A lift cylinder normally stops on outside buffers. If a buffer gives too far, a distance piece on each side of the piston must land on the end cap.
- Piston: a recess 62 mm across and 14 mm deep on each side. The part must stay in it without screws.
- The cap must be met 79.5 mm from the recess floor.
- A 44.35 mm rod passes through on one side, a nut under 40 mm across on the other. The front cap has a 48 mm hole in its middle.
- Thrust on landing: 44 kN.
- Once landed, air at 1.4 MPa must still reach the space inside the part, or the piston starts weakly.
- 160 a year, the same for both sides.

A plain ring of tube does this. I turn it from 6061 with a 50.8 mm bore, which clears the rod and the nut and lands outside the cap's 48 mm hole.

The body is 63.5 mm outside. One end is a spigot of 62.09 mm, an interference of 0.09 mm in the piston's recess, so it holds by the press fit alone. The spigot is 15 mm long against a 14 mm recess: the tube seats on the recess floor, and its shoulder never touches the piston's face.

The smallest bearing area is the spigot's chamfered end, 885 mm². 44 kN over that is 50 MPa, far below yield.

An 8 mm cross hole, 20 mm from the free end, lets air into the middle when the tube stands on the cap. Total length is 79.5 mm.

The model, in OpenSCAD:

```openscad
// Stop tube. Pressed into the piston; it takes the cylinder's thrust at the end of the stroke. The cross hole lets the air in behind it.

$fn = 192;

SPACING = 160;
LINK_L = 1175;
LIFT_TRAVEL = 1450;
BARREL_L = 420.5;
CAP_SPIGOT = 10;
PISTON_L = 60;
RECESS_D = 62;
RECESS = 14;
STROKE = SPACING * LIFT_TRAVEL / LINK_L;
OVERRUN = 6;  // the stop tubes land on the caps when a buffer has given that much
STOP_TUBE_L = (BARREL_L - 2 * CAP_SPIGOT - PISTON_L - STROKE) / 2 - OVERRUN + RECESS;

spigot = RECESS_D + 0.09;
bore = 50.8;
od = 63.5;
spigot_chamfer = 0.6;
end_chamfer = 0.5;

module tube() {
    rotate_extrude()
        polygon([
            [bore / 2, 0],
            [spigot / 2 - spigot_chamfer, 0],
            [spigot / 2, spigot_chamfer],
            [spigot / 2, RECESS + 1],
            [od / 2, RECESS + 1],
            [od / 2, STOP_TUBE_L - end_chamfer],
            [od / 2 - end_chamfer, STOP_TUBE_L],
            [bore / 2, STOP_TUBE_L]
        ]);
}

difference() {
    tube();

    // Cross hole, through one wall
    translate([32, 0, STOP_TUBE_L - 20])
        rotate([0, -90, 0])
            cylinder(d = 8, h = 10);
}
```
